Please design the gripping member that reaches down behind a hospital bed's end board and pulls it against a towing robot. It moves on a horizontal round arm, which ends in a flat Ø18 mm head with an M6 thread in its centre. The head's underside is cut flat 5 mm below the axis, to clear the thumb screw. Take the arm's axis as datum. An M6 thumb screw passes 11 mm below it and draws the member toward the board. The board's top edge comes up to 17 mm below the axis, and may lie 7 mm lower. Towing pulls with up to 500 N; a strong hand on the thumb screw clamps with 830 N. The board's panel tolerates 0.5 MPa, under a rubber facing that will be glued on. Stay within 169 mm of width, the clamp housing behind. The part is touched and wiped daily. Quantity: 100 a year.

A flat T does it: a neck hanging from the arm and a wide bar across the board. It is laser-cut from 6 mm S355 and zinc plated, with no bends. Left sharp, its cut edges could cut the hands that touch and wipe it daily, so all of them, those of the holes too, are broken by 0.3 mm before plating.

The bar starts 24 mm below the arm's axis, so it bears fully on even the lowest board edge. It measures 160 × 16 mm. Within its broken edges 159.4 × 15.4 mm bear, which spreads 830 N to 0.34 MPa.

The neck is 30 mm wide and has two 6.3 mm holes, one for the arm's screw and one for the thumb screw. The second is the weak section. The bar's middle lies 21 mm below it, so clamping bends it with 830 N × 21 mm = 17.4 N m. Over (30 − 6.3) × 6² / 6 = 142 mm³ that is 123 MPa, about a third of yield. Towing at 500 N asks less. The inner corners between neck and bar have a 3 mm radius.

The model, in OpenSCAD:

```openscad
// Jaw. The arm's axis is the z axis, and x points up; the face on z = 0 is toward the board.

$fn = 96;

CARRIAGE_Z = 905;
JAW_T = 6;
JAW_HALF = 80;
JAW_Z = [873, 889];
ARM_UP = 8;
THUMB_UP = -3;
THUMB_M = 6;
ARM_Z = CARRIAGE_Z + ARM_UP;
NECK_HALF = 15;
HEAD_D = 18;
JAW_M = 6;
EDGE_BREAK = 0.3;  // on all cut edges, those of the holes too, before plating

JAW_R = 2;
NECK_R = 3;
HEAD_R = 8;

low = JAW_Z[0] - ARM_Z;
top = JAW_Z[1] - ARM_Z;
eps = 0.01;

// A rounded plate from x0 to x1, with its edges broken.
module plate(x0, x1, half, r) {
    hull()
        for (x = [x0 + r, x1 - r], y = [r - half, half - r])
            translate([x, y, 0]) {
                cylinder(r = r - EDGE_BREAK, h = JAW_T);
                translate([0, 0, EDGE_BREAK])
                    cylinder(r = r, h = JAW_T - 2 * EDGE_BREAK);
            }
}

// A cutter through the jaw that breaks the edges at both its mouths.
module bore(r) {
    mouth = r + EDGE_BREAK + eps;
    rotate_extrude()
        polygon([
            [0, -eps], [mouth, -eps], [r, EDGE_BREAK],
            [r, JAW_T - EDGE_BREAK], [mouth, JAW_T + eps], [0, JAW_T + eps]
        ]);
}

// The fillet between the neck and the jaw's left half.
module neck_fillet() {
    difference() {
        translate([top - 1, NECK_HALF - 1, 0])
            cube([NECK_R + 1, NECK_R + 1, JAW_T]);
        translate([top + NECK_R, NECK_HALF + NECK_R, 0])
            bore(NECK_R);
    }
}

difference() {
    union() {
        plate(low, top, JAW_HALF, JAW_R);
        plate(low + 1, HEAD_D / 2 + 1, NECK_HALF, HEAD_R);
        neck_fillet();
        mirror([0, 1, 0]) neck_fillet();
    }
    bore((JAW_M + 0.3) / 2);
    translate([THUMB_UP - ARM_UP, 0, 0])
        bore((THUMB_M + 0.3) / 2);
}
```
